We need a plug for the blind end of an air cylinder. It seals the barrel for good; nobody will take it out again.

Take the step in the aluminium barrel as zero, rearward positive. The bore ahead of the step is 32.04 mm, the seat behind it 34 mm. The seat opens to 34.9 mm at the barrel's end, 5.2 mm behind the step, and the barrel's rim may be worked after the plug is in. The plug may not stand out beyond that end, since the cylinder can be bolted down on it. The seal is a 31 x 1.5 mm O-ring.

A rubber bumper, 22 mm outside and 14 mm inside, strikes the inner face with up to 2.5 kN. Proof pressure is 13.5 bar. Volume: 50,000 a year.

A plain disc of 6061-T6, turned from bar and anodised, 33.9 mm across for the 34 mm seat. Since it stays in for good, I have the barrel's rim swaged over it, which needs no extra part and almost no length.

The back has a 30 degree bevel, from 3.7 mm thick at the rim to 4.6 mm in the middle. The swaged lip lies on that slope and is thickest at its root, where it bends most. The bevel also thickens the land behind the O-ring groove to 1.36 mm at its root. With 2.5 kN at the very edge, 25.2 N/mm x 1.15 / (1.36²/6) is 94 MPa there.

The groove is 31.6 mm across and 2 mm wide, 1 mm from the inner face. In the 34 mm seat it leaves 1.2 mm for a 1.5 mm cord, a squeeze of a fifth. The inner face is flat for the bumper.

The model, in build123d:

```python
"""Rear cover. Its inner face is z = 0"""

import math
from build123d import *

EDGE = 0.3  # broken edges and lead-ins
SEAT_D = 34
COVER_D = SEAT_D - 0.1  # anodising takes 0.03 of the play
RING_GROOVE_D = 31.6
RING_GROOVE_WIDTH = 2
RING_LAND = 1  # between the rear cover's inner face and its groove
REAR_COVER_THICK = 4.6
REAR_RIM = 3.7  # its thickness at the outside, where the bevel starts
REAR_BEVEL = 30  # degrees from its back; the swaged lip lies on it, and so is thickest at its root
REAR_PAD_D = COVER_D - 2 * (REAR_COVER_THICK - REAR_RIM) / math.tan(math.radians(REAR_BEVEL))


def outline(plane, *corners):
    with BuildSketch(plane) as sketch:
        with BuildLine():
            Polyline(*corners, close=True)
        make_face()
    return sketch.sketch


def half_section(*corners):
    """What is revolved about z, from (diameter, z) corners."""
    return outline(Plane.XZ, *[(d / 2, z) for d, z in corners])


def band(inside, outside, start, width):
    """The half section of a plain ring or groove."""
    return half_section((inside, start), (outside, start), (outside, start + width), (inside, start + width))


with BuildPart() as cover:
    revolve(half_section(
        (0, 0), (COVER_D - 2 * EDGE, 0), (COVER_D, EDGE), (COVER_D, REAR_RIM), (REAR_PAD_D, REAR_COVER_THICK), (0, REAR_COVER_THICK)), Axis.Z)
    revolve(band(RING_GROOVE_D, SEAT_D, RING_LAND, RING_GROOVE_WIDTH), Axis.Z, mode=Mode.SUBTRACT)

result = cover.part
```
